Forty of these a year, eight to a robot: the pin that hangs a wheel carriage on one of its links.

It passes through a bush in the link and then a lug on the carriage. The bush has an 8 mm bore, is 7.5 long overall and 10 across its barrel, and its flange faces the lug. The lug is 10 thick with a reamed 8 mm hole. The link must turn freely, so leave some end play. The joint is single-sided: nothing supports the pin beyond the link. Worst load is 1.2 kN across it. It works outdoors, and we want to take the joint apart at the bench with hand tools and put the same pin back.

Since the pin overhangs the lug, bending decides. The load acts about 4 mm from the lug's face: 1,200 × 4/49.5 = 97 MPa in an 8 mm pin, which 303 stainless carries, and it turns cleanly and needs no plating.

The shank is 7.96, so it slides into the reamed lug and runs in the bush. A 13 mm head, 3 thick, is wider than the bush's 10 mm barrel and keeps the link on. At the other end a groove of 6 diameter and 0.8 width takes a standard E-clip, which comes off with a screwdriver.

Head to groove is 18.2. Bush and lug together take 17.5, so the joint has 0.7 of play. The groove lies beyond the lug, where the pin carries no bending. Two millimetres remain behind it to back up the clip, and both ends are chamfered.

The model, in build123d:

```python
"""Link pin."""

from build123d import *

UP = (Align.CENTER, Align.CENTER, Align.MIN)
DOWN = (Align.CENTER, Align.CENTER, Align.MAX)
LEAD_IN = 0.4
RUN = 0.04  # comes off a shaft that runs in a bush or slides into a reamed hole
LUG_T = 10
PIN_D = 8
PIN_L = 8
SIDE_PLAY = 0.2
PIN_HEAD, PIN_GROOVE, PIN_END = (13, 3), (6, 0.8), 2  # the groove takes a DIN 6799 clip 6
LINK_GRIP = PIN_L + LUG_T + SIDE_PLAY
grip = LINK_GRIP

with BuildPart() as pin:
    Cylinder(PIN_HEAD[0] / 2, PIN_HEAD[1], align=UP)
    Cylinder((PIN_D - RUN) / 2, grip + PIN_GROOVE[1] + PIN_END, align=DOWN)
    chamfer(pin.edges().group_by(Axis.Z)[0] + pin.edges().group_by(Axis.Z)[-1], LEAD_IN)
    with Locations((0, 0, -grip)):
        Cylinder(PIN_D, PIN_GROOVE[1], align=DOWN, mode=Mode.SUBTRACT)
        Cylinder(PIN_GROOVE[0] / 2, PIN_GROOVE[1], align=DOWN)

result = pin.part
```
